At the foot of each rover leg a motor plug is reached through a 54 mm bore in the 12 mm thick leg. Please design what closes that bore from outside.

The datum is the axle on the leg's outer face. The leg is 92 mm wide, with a round end of 46 mm radius. Six M5 screws on a 70 mm circle go through your part and the leg into the wheel drive behind, so your part also spreads their clamping. The joint carries 70 N m round the axle and 35 N m of tilt.

A 7 mm cable comes down a 9 mm slot in that face. It is fully sunk from 56 mm above the axle downward. A rubber grommet lies across the slot, 33 to 39 mm above the axle and 14 mm wide, and stands 0.8 mm proud until your part presses it in.

Stones and sand strike it. Fitters open it to unplug the motor. Twelve a year.

The cap is a cover, a washer for three of the six loaded screws and a press for the grommet. I mill it from 6061 plate: the tail up the leg rules out plain turning.

The 70 N m put 70 / 0.035 = 2,000 N on the screw circle, to be held by friction, so the screws need firm seats. The boss is 10 mm thick, with three counterbores 6 mm deep. That leaves 4 mm under the heads and sinks them out of the stones' way. In the middle nothing presses, and a 46 mm recess thins the cap to 1.5 mm over the bore. A 1 mm spigot centres it.

The tail runs 54 mm up from the axle, just short of where the cable rises out of its slot. The boss covers the grommet with its full 10 mm. Beyond it the tail is 7 mm thick and falls in an 8 mm radius to a 1 mm lip, so no high step faces the cable.

If all six screws clamped the cap, whoever took it off to reach the plug would free the wheel. So only every second one does, an M5 x 25. The other three, M5 x 20, go in first. They pass through 10 mm holes in the cap, bear on the leg itself and stay in when the cap comes off. They reach 8 mm into the drive; a 25 there would reach 13 mm and could bottom before it clamps.

These three hold the drive alone. Tightened to 5.5 N m, each clamps with about 5,500 N, and at a friction of 0.15 they hold 3 x 5,500 x 0.15 = 2,475 N, against the 2,000 N above. The 35 N m of tilt shift their 16,500 N by only 2 mm. The cap doesn't spread their clamping, but an 8.5 mm head round a 5.5 mm hole has 33 mm2 and presses the leg with 167 MPa, well under the 275 MPa at which 6061-T6 yields.

To unplug the motor, fitters undo the three screws that lie just under the cap's face and leave the three deep ones alone. Those come out only to take the drive off. Before that, the rover must be jacked up until that wheel carries no load, and wheel and drive must be propped until the screws are tight again.

CAD program (FreeCAD, mm):

```python
"""Foot cap. y points up the leg, into which it blends."""

import math
import FreeCAD as App
import Part
from FreeCAD import Vector

FIT = 0.04
LEAD_IN = 0.3
LEG_W = 92
FOOT_BORE, FOOT_PCD, FOOT_T, FOOT_RECESS = 54, 70, 10, 46
FOOT_STEP, FOOT_TOP, FOOT_LIP, FOOT_BLEND = 7, 54, 1, 8
CLEAR = {3: 3.4, 4: 4.5, 5: 5.5, 6: 6.6}
HEAD_ROOM = {3: 6.5, 4: 8, 5: 10, 6: 11}


def polar(r, degrees):
    return r * math.cos(math.radians(degrees)), r * math.sin(math.radians(degrees))


def ring_of(pcd, count, start=0):
    return [polar(pcd / 2, start + k * 360 / count) for k in range(count)]


def on_top(shape, points, z):
    return [shape.translated(Vector(x, y, z)) for x, y in points]


def drilled(d, depth):
    return Part.makeCylinder(d / 2, depth, Vector(0, 0, -depth))


def seat(d, depth):
    """A bore with a chamfered mouth."""
    bore = Part.makeCylinder(d / 2, depth - LEAD_IN, Vector(0, 0, -depth))
    mouth = Part.makeCone(d / 2, d / 2 + LEAD_IN, LEAD_IN, Vector(0, 0, -LEAD_IN))
    return bore.fuse(mouth)


def counterbored(d, sink, depth):
    return drilled(HEAD_ROOM[d], sink).fuse(drilled(CLEAR[d], depth))


r = LEG_W / 2
profile = Part.Wire([
    Part.Arc(Vector(-r, 0, 0), Vector(0, -r, 0), Vector(r, 0, 0)).toShape(),
    Part.LineSegment(Vector(r, 0, 0), Vector(r, FOOT_TOP, 0)).toShape(),
    Part.LineSegment(Vector(r, FOOT_TOP, 0), Vector(-r, FOOT_TOP, 0)).toShape(),
    Part.LineSegment(Vector(-r, FOOT_TOP, 0), Vector(-r, 0, 0)).toShape(),
])
cap = Part.Face(profile).extrude(Vector(0, 0, FOOT_STEP))
cap = cap.cut(Part.makeCylinder(FOOT_BLEND, LEG_W, Vector(-r, FOOT_TOP, FOOT_LIP + FOOT_BLEND), Vector(1, 0, 0)))
cap = cap.multiFuse([
    Part.makeCylinder(r - 1.5, FOOT_T),
    Part.makeCylinder((FOOT_BORE - FIT) / 2, 1, Vector(0, 0, -1)),
]).removeSplitter()

holes = on_top(seat(FOOT_RECESS, FOOT_T - 0.5), [(0, 0)], FOOT_T)
# M5 x 25, which hold the cap
holes += on_top(counterbored(5, 6, FOOT_T), ring_of(FOOT_PCD, 3), FOOT_T)
# ways for the heads of three M5 x 20, which hold the drive to the leg while the cap is off
holes += on_top(drilled(HEAD_ROOM[5], FOOT_T), ring_of(FOOT_PCD, 3, 60), FOOT_T)
for hole in holes:
    cap = cap.cut(hole)

result = cap.removeSplitter()
Part.show(result)
```
